- Two jobs at the end of a hollow piston rod: hold an oil gland in against pressure, and act as the plunger of the cylinder's rear air cushion.
- Datum: the rod's end face, z to the rear.
- Rod: M35 x 1.5 outside thread, running forward from z = 0.
- Piston on the same thread: rear face at z = -13.5. The clamping force must reach the gland, not the piston.
- Gland: 32.5 mm flange from z = 0 to 15.
- Fixed damper rod: 16 mm, passes through on the axis.
- Cushion seal: for 50 mm. Its lip lies 5 mm beyond the plane where the piston lands; it must work over the last 20 mm.
- Cylinder cover: at z = 42.5 when the piston has landed.
- Load: 12.6 kN rearward on the gland; proof load 15.6 kN.
- 300 a year.

Oil tries to push the gland out with 12.6 kN, and only about 11 mm of thread can engage between piston and rod end. In C45 the proof load shears that thread at under 20 MPa. The nut is turned from bar and left bright.

It starts 0.5 mm behind the piston. The gap makes sure that tightening presses on the gland. Inside, a groove behind the thread gives the tool its run-out, then a bore takes the gland's flange. A 7 mm web closes over it, with a 17 mm hole for the damper rod.

The outside is the plunger. For 20 mm of cushioning past a lip 5 mm inside, the 50 mm diameter must reach 25 mm behind the piston; it reaches 25.5. A further 10 mm tapers to 44 mm, which opens the seal gently and throttles the air by degrees. Two 5 mm holes in the end face take a pin spanner, so the sealing surface stays unmarked.

The part in FreeCAD (millimetres):

```python
"""Cushion nut. Clamps the oil gland on the rod's end and is the rear cushion's plunger.

Its front face lies on z = 0 here, so the rod's end, the brief's datum, lies on z = 13; z points to the rear."""

import math
import FreeCAD as App
import Part
from FreeCAD import Vector

DRILL_POINT = 140
LEAD = 0.5  # lead-in chamfer of holes and small pieces


def half_section(points):
    """The face on the XZ plane inside (diameter, z) points."""
    corners = [Vector(d / 2, 0, z) for d, z in points]
    return Part.Face(Part.makePolygon(corners + corners[:1]))


def drilling(d, depth, place):
    """A blind hole's cutter with its drill point, from its mouth at place along -Z."""
    cone = d / 2 / math.tan(math.radians(DRILL_POINT / 2))
    hole = Part.makeCylinder(d / 2, depth, place - Vector(0, 0, depth))
    point = Part.makeCone(0, d / 2, cone, place - Vector(0, 0, depth + cone))
    return hole.fuse(point)


CRANK = 60
OVER_CENTRE = 2  # locked, the rod's front joint stands this far past the dead centre of the toggle that it drives
FORK_X = -CRANK - OVER_CENTRE
BASE_X = 205
FORK_L = 42
CAP_T = 51
CAP_SPIGOT = 17
ADAPTER_T = 25
FRONT_X = BASE_X + ADAPTER_T
TUBE_X = FRONT_X + CAP_T
ROD_THREAD = 35
ROD_CORE = 33.4
ROD_X = FORK_X + FORK_L
ROD_L = 389
PISTON_X = TUBE_X + CAP_SPIGOT
PISTON_L = 57.5
CUSHION_D = 50
OIL_GLAND_T = 15
NUT_X, NUT_L, NUT_HOLE = PISTON_X + PISTON_L + 0.5, 35, 17  # it stands off the piston, so that it clamps the oil gland
NUT_DEPTH = ROD_X + ROD_L + OIL_GLAND_T - NUT_X
NUT_RELIEF_D, NUT_RELIEF_Z, NUT_RELIEF_WIDTH = ROD_THREAD + 0.6, 15, 4
NUT_OUTSIDE = [(CUSHION_D - 2 * LEAD, 0), (CUSHION_D, LEAD), (CUSHION_D, NUT_L - 10), (CUSHION_D - 6, NUT_L)]
NUT_INSIDE = [(ROD_THREAD + 2 * LEAD, 0), (ROD_THREAD, LEAD), (ROD_THREAD, NUT_RELIEF_Z), (ROD_CORE, NUT_RELIEF_Z), (ROD_CORE, NUT_DEPTH),
              (NUT_HOLE, NUT_DEPTH), (NUT_HOLE, NUT_L)]
SPANNER_HOLE_D, SPANNER_HOLE_DEPTH = 5, 3.5
SPANNER_HOLES = [(16, 0), (-16, 0)]

nut = half_section([*NUT_OUTSIDE, *reversed(NUT_INSIDE)]).revolve(Vector(0, 0, 0), Vector(0, 0, 1), 360)
nut = nut.cut(Part.makeCylinder(NUT_RELIEF_D / 2, NUT_RELIEF_WIDTH, Vector(0, 0, NUT_RELIEF_Z)))
for x, y in SPANNER_HOLES:
    nut = nut.cut(drilling(SPANNER_HOLE_D, SPANNER_HOLE_DEPTH, Vector(x, y, NUT_L)))

result = nut.removeSplitter()
Part.show(result)
```
